- Keeps a thin flexible ball bearing from creeping backwards off an oval cam on a gear's input shaft.
- From the cam's rear face, z = 0, to the next ball bearing's inner ring there is a gap of 0.5 mm. The shaft in the gap is 25.3 mm.
- The flexible bearing's inner ring ends at z = 0. Its bore is an oval of half axes 15.3 and 14.7 mm, its wall is 1.3 mm, and its edges are chamfered by 0.4.
- The ball bearing's inner ring supports the piece from behind, out to 28.2 mm diameter.
- Thrust: an estimated 170 N in an emergency stop. It turns with the shaft at up to 6,500 rpm, in grease.
- The flexible bearing's balls and outer ring must not be touched.
- 3,000 a year.

A flat ring is enough: it fills the 0.5 mm gap and passes the thrust on to the ball bearing behind. It is laser cut from hard spring strip, which comes in that thickness, and tumbled to take off the burr.

The 25.6 mm bore slips over the 25.3 mm shaft. The outside is 32 mm. At the cam's short axis the flexible inner ring's outer edge is also at 16 mm radius, so a centred retainer ends level with it. The bore's play lets it sit 0.15 mm off centre and reach that far past. This is harmless: the balls stay 1.25 mm in front of the ring's end, and the outer ring begins 3 mm further out. At the long axis it still overlaps the ring's flat end by 0.3 mm, or by 0.15 mm on one side when it sits off centre.

The thrust acts up to 1.83 mm outside the support. Spread evenly, 170 x 1.83 / (π x 28.2) = 3.5 N mm per mm, and 6 x 3.5 / 0.5² gives about 84 MPa. Spring steel has ample reserve for the uneven share at the long axis.

The part in build123d (millimetres):

```python
"""Retainer. Lies between the cam and the rear bearing's inner ring, and keeps the flexible bearing on the cam."""

from build123d import *

COLLAR_D = 32
RETAINER_T = 0.5
RETAINER_BORE = 25.6
bore = RETAINER_BORE
outside = COLLAR_D
thickness = RETAINER_T

with BuildPart() as ring:
    with BuildSketch():
        Circle(outside / 2)
        Circle(bore / 2, mode=Mode.SUBTRACT)
    extrude(amount=thickness)

result = ring.part
```
